The minus terminal of a four-cell AA tray needs a sprung contact, 4,000 a year. Datum: the cell's axis on the inside of the end wall, Z into the bay.

- It is held by a brass eyelet on that same axis, with a 2.8 mm shank. The eyelet's flange is 5.2 mm across and 0.4 mm thick and clamps it to the wall; a lead is riveted under the other end.
- The cell's flat end stands 3.7 mm off the wall with the longest cell, and up to 5 mm with a short one. It must not touch the eyelet.
- The bay is 14.7 mm wide.
- A cradle on the wall, 0.5 mm high and on the side toward the tray's floor (-Y), places the spring for its eyelet. Its round seat has a radius of 3 mm and is centred 0.8 mm from the axis toward the next bay (+X).
- Contact force is 4 to 10 N over that range, and the current up to 1.7 A.
- Pupils change the cells often.

The eyelet sits in the middle of the spring, so the coils have to pass round its 5.2 mm flange. The wire starts as a flat half eye, bent to a 3 mm bore, under the flange, opens out through a half turn of 2.6 mm radius, still flat on the wall, and then climbs at 3.5 mm. That leaves 6.4 mm inside the coils.

I use 0.6 mm spring steel, coiled on a wire former and nickel plated. Eight rising half turns of 1.3 mm make it 11 mm high when free. The rate is 79,000 x 0.6⁴/(8 x 7³ x 4) = 0.93 N/mm, which gives 6.8 N at 3.7 mm and 5.6 N at 5 mm. A soft, long spring keeps the force even over different makes of cell.

The outer coils stack to about 3 mm, so they don't close up under the longest cell. The last half turn is flat and slightly smaller and lies against the cell.

The part in OpenSCAD (millimetres):

```openscad
// End spring.

$fn = 96;

WIRE_D = 0.6;
EYE_R = 1.8;
END_RISE = 1.3;
END_COILS = [2.6, 3.5, 3.5, 3.5, 3.5, 3.5, 3.5, 3.5, 3.5, 3.3];  // wide enough to pass the eyelet's flange

overlap = 0.5;  // degrees that each half turn runs into the next

// Half turn of wire about the origin, from +x over +y to -x
module half_turn(r, angle = 180) {
    rotate_extrude(angle = angle)
        translate([r, 0])
            circle(d = WIRE_D, $fn = 48);
}

// Half turns of a contact spring, from the start of turn k; those on the wall and the last lie flat.
module spring_arcs(coils, step, flat = 1, k = 0) {
    last = len(coils) - 1;
    r = coils[k];
    way = k % 2 == 0 ? 1 : -1;
    rise = k >= flat && k < last ? step : 0;
    span = sqrt(4 * r * r - rise * rise);

    translate([-way * span / 2, 0, rise / 2])
        rotate([0, asin(rise / (2 * r)), k % 2 * 180])
            half_turn(r, k < last ? 180 + overlap : 180);

    if (k < last)
        translate([-way * span, 0, rise])
            spring_arcs(coils, step, flat, k + 1);
}

// Flat eye round the eyelet, which opens out into the spring.
module end_spring() {
    translate([EYE_R, 0, WIRE_D / 2])
        spring_arcs(concat([EYE_R], END_COILS), END_RISE, flat = 2);
}

end_spring();
```
